A robot arm's first joint has a hollow, grease-filled reducer with cables down its middle. This part keeps grease and cables apart. Datum: the underside of the turning disc below the reducer, z upwards.

- Disc: 20 thick, bore 70.15. The part is fixed here and turns with it. An O-ring of 2 mm cord for a 70 shaft sits in the disc at about z = 16.
- Radial lip seal 70 × 90 × 10 in the fixed plate above, from z = 72.5 to 82.5. It is pushed on from the top end.
- Reducer and fixed plate have a 71 bore. Nothing may stand above z = 94.
- Cables: one of 30 with seven smaller ones round it, 57 across in all.
- Turns ±165° at up to 175°/s, with no load but the seals' drag.
- Needed: 20 a year.

Two seals run or rest on its outside, and cables fill its inside, so it wants a fine outer surface and a thin wall. I take precision tube of C45, face it, chamfer and round its edges on the lathe, harden it to 45–50 HRC so that the lip wears no groove in it, and grind the outside centreless.

The outside is 70 mm, as both seals ask. That leaves 0.5 mm all round in the 71 mm bores. The bore is 66 mm, so the 57 mm bundle has 4.5 mm to spare all round and can shift as the joint turns. The 2 mm wall carries only seal drag.

At 93 mm long it passes right through the lip seal and stops 1 mm short of the limit. A 0.5 mm chamfer breaks the top outer edge, and a tapered mounting plug in the bore leads it into the lip without cutting it. The bore's own edges are rounded to a 1 mm radius at both ends, since the cables would chafe on sharp ones as the joint turns. That leaves 0.5 mm of flat beside the chamfer at the top.

It slips into the disc's bore and is bonded there. The lip rubs at only 3.05 rad/s × 35 mm = 107 mm/s.

The model, in build123d:

```python
"""Cable tube."""

from collections import namedtuple
from build123d import *

HERE = Location()
CUT = Mode.SUBTRACT
LEAD = 0.5
SKIM = 2  # milled off the seats of a frame, after welding and vibratory stress relief


def raised(places, by, frame=HERE):
    return [frame * p * Pos(0, 0, by) for p in places]


Reducer = namedtuple("Reducer", "name ratio flange pilot body output case_bolts out_bolts hub offset bore grams")
J1_GEAR = Reducer("hollow cycloidal reducer 490 Nm with offset input", 100, (280, 20), (244, 10), (244, 40), (158, 45), (262, 12, 8), (120, 8, 10), (38, -10, 26), 99, 71, 16000)
J1_LIP = (70, 90, 10)
PILOT = 3
FACED_T = 25 - SKIM
BOOM_UNDER = 2945
ARM_PLATE_T = 22
DRUM_H = 338
DRUM_SEAT = 70
DRUM_TOP = BOOM_UNDER - FACED_T - ARM_PLATE_T
GEAR_PLATE_T = 32
J1_SEAT = DRUM_TOP - DRUM_H + DRUM_SEAT - GEAR_PLATE_T
DISC_T = 20
DISC_Z = J1_SEAT - J1_GEAR.output[1] + PILOT - DISC_T
CABLE_TUBE = (J1_LIP[0], J1_LIP[0] - 4, 0, J1_SEAT + GEAR_PLATE_T - 1 - DISC_Z)  # keeps the grease from the cables
CABLE_EDGE_R = 1  # at both ends of the bore, where the cables shift as the joint turns


def rod(d, z0, z1, mode=Mode.ADD, places=(HERE,)):
    with Locations(*raised(places, (z0 + z1) / 2)):
        Cylinder(d / 2, abs(z1 - z0), mode=mode)


def shaft(outside, bore, rear, front):
    rod(outside, rear, front)
    if bore:
        rod(bore, rear, front, CUT)


with BuildPart() as p:
    shaft(*CABLE_TUBE)
    chamfer(p.edges().group_by(Axis.Z)[-1].sort_by(SortBy.RADIUS)[-1], LEAD)
    fillet(p.edges().filter_by(GeomType.CIRCLE).sort_by(SortBy.RADIUS)[:2], CABLE_EDGE_R)

result = p.part
```
